Each arm of a spraying drone carries a signal lamp, which the pilot must see from a distance. This part covers the lamp and spreads its light.

- It sits on a flat, painted aluminium ledge, 24 mm along the arm and 75 mm across.
- The lamp stands 11.6 mm from one end of the ledge, midway across. It is 11 mm wide at its foot and 6.5 mm high.
- Cooling fins beside the ledge reach 14 mm above it; stay below them.
- Sun, chemical mist, and a hose every evening. The lamp gives only 0.5 W, but the ledge is part of the speed controller's case, which sheds its heat through the fins and gets hot in flight.
- 4,000 a year.

A single small lamp is a point of light; a wide white cover makes it a larger patch, brightest in the middle. I use most of the ledge's width: 62 mm across and 22 mm along the arm, which keeps the whole rim on the flat.

The lens is a plain shell of white polycarbonate, injection moulded, which is tough enough for knocks in the pickup. It must be a translucent, UV-stabilised grade: an ordinary white one may be opaque, and yellows and turns brittle in the sun. It stays stiff to about 120 °C, and a speed controller's case stays below that. Solvents in some sprays can crack polycarbonate, so bonded lenses must be wetted with the sprays in use before the grade is fixed. It is 11 mm high, 3 mm under the fins. Inside it is 9 mm high, so the lamp has 2.5 mm of air above it.

Walls and roof are both about 2 mm, so the moulding cools evenly. The light is not even: the roof is 2.5 mm above the lamp and the ends of the lens are 31 mm from its middle, so they only glow. An even bar would take a row of small LEDs along the lens in place of the one lamp. The sides have 3° of draft and the top edge a 4 mm radius, so that it leaves the mould easily and sheds water. It has no screw holes: the open rim is bonded to the ledge, which also seals it. The adhesive must be elastic and free of solvents, since a lens that warms by 50 °C grows about 0.14 mm more than the aluminium over its length. It must also bear the heat of the case.

The model, in build123d:

```python
"""Lamp lens. The origin lies on the ledge, at the lamp's axis; x runs along the arm and z away from the ledge."""

import math
from build123d import *

DRAFT = 1
CUT = Mode.SUBTRACT


def outline(corners, r=0, inset=0):
    """A face through corners (x, y) or (x, y, radius), rounded by r and drawn in by inset."""
    if sum(a[0] * b[1] - a[1] * b[0] for a, b in zip(corners, corners[1:] + corners[:1])) < 0:
        corners = corners[::-1]
    points, turns = [Vector(*c[:2]) for c in corners], []
    for k, p in enumerate(points):
        a, b = (p - points[k - 1]).normalized(), (points[(k + 1) % len(points)] - p).normalized()
        half = math.atan2(a.cross(b).Z, a.dot(b)) / 2
        inward = Vector(0, 0, 1).cross(a + b).normalized()
        p += inward * inset / math.cos(half)
        radius = corners[k][2] if len(corners[k]) > 2 else r
        radius = radius and max(radius - inset * math.copysign(1, half), 1.5)
        run, bulge = radius * abs(math.tan(half)), math.copysign(radius / math.cos(half) - radius, half)
        turns.append((p - a * run, p + inward * bulge, p + b * run))
    edges = []
    for turn, following in zip(turns, turns[1:] + turns[:1]):
        if turn[0] != turn[2]:
            edges.append(Edge.make_three_point_arc(*turn))
        if turn[2] != following[0]:
            edges.append(Edge.make_line(turn[2], following[0]))
    return Face(Wire(edges))


def oblong(w, h, x=0, y=0):
    return [(x - w / 2, y - h / 2), (x + w / 2, y - h / 2), (x + w / 2, y + h / 2), (x - w / 2, y + h / 2)]


def rect(w, h, r=0, x=0, y=0):
    return outline(oblong(w, h, x, y), r)


def pad(face, z0, z1, draft=DRAFT, edge=0, bevel=0, mode=Mode.ADD):
    """Extrudes a face from z0 to z1, narrowing by the draft; the far edge is rounded or bevelled."""
    way = math.copysign(1, z1 - z0)
    solid = Solid.extrude(Pos(0, 0, z0) * face, (0, 0, z1 - z0))
    if draft:
        solid = solid.draft([f for f in solid.faces() if abs(f.normal_at().Z) < 0.5], Plane((0, 0, z0), z_dir=(0, 0, way)), draft)
    far = solid.faces().sort_by(Axis.Z)[-1 if way > 0 else 0].edges()
    add(solid.fillet(edge, far) if edge else solid.chamfer(bevel, None, far) if bevel else solid, mode=mode)


with BuildPart() as lens:
    pad(rect(22, 62, 6), 0, 11, 3, edge=4)
    pad(rect(18, 58, 4), 0, 9, 3, edge=2, mode=CUT)

result = lens.part
```
